Steel boxes of 0.8 kg, 188 mm wide, have to roll down a small tilting ramp and off its end. The ramp is a channel with 118 mm between its cheeks. Five rollers lie across it at 28 mm pitch, each turning on two fixed brass pins of 4 mm that reach 9 mm in from the cheeks. The pins' centres are 6 mm below the cheeks' upper edges and 16 mm above the channel's floor. Boxes are wider than the ramp, so they must not touch the cheeks. Mine water and coal dust get everywhere, and nobody will oil it. That makes 150 rollers a year.

The boxes overhang the ramp, so the rollers must stand above its cheeks. A radius over 6 mm is needed; 14 mm bar gives 7, which puts the rollers 1 mm proud. It leaves 9 mm above the channel's floor, where dirt can slide out, and 14 mm between neighbours.

The length is 117 mm, half a millimetre short of each cheek, so a roller cannot jam sideways. Each end has a blind hole, 4.1 mm across and 11 deep. The pins go in 8.5 mm, so they never touch the bottom, and brass against stainless steel runs dry under a load of 8 N.

Solid bar is the simplest choice here, since a tube would need end plugs to hold the pins. The roller keeps the bar's bright surface: it is only faced and drilled from each end in a collet. Stainless 304 stays smooth in mine water.

The part in CadQuery (millimetres):

```python
"""Ramp roller."""

import cadquery as cq

RAMP_X = 62
RAMP_T = 3
RAMP_ROLLER_D = 14
RAMP_PIN_HOLE = (4.1, 11)

RAMP_ROLLER_HALF = RAMP_X - RAMP_T - 0.5


def drill(d, z, depth):
    """A blind hole with the drill's point, down from z."""
    return (
        cq.Workplane("XZ", origin=(0, 0, z))
        .polyline([(0, 0), (0, -depth - 0.3 * d), (d / 2, -depth), (d / 2, 0)])
        .close()
        .revolve(360, (0, 0), (0, 1))
    )


pin_hole = drill(RAMP_PIN_HOLE[0], RAMP_ROLLER_HALF, RAMP_PIN_HOLE[1])

roller = (
    cq.Workplane("XY")
    .cylinder(2 * RAMP_ROLLER_HALF, RAMP_ROLLER_D / 2)
    .faces("|Z")
    .edges()
    .chamfer(0.5)
    .cut(pin_hole)
    .cut(pin_hole.mirror("XY"))
)

result = roller
```
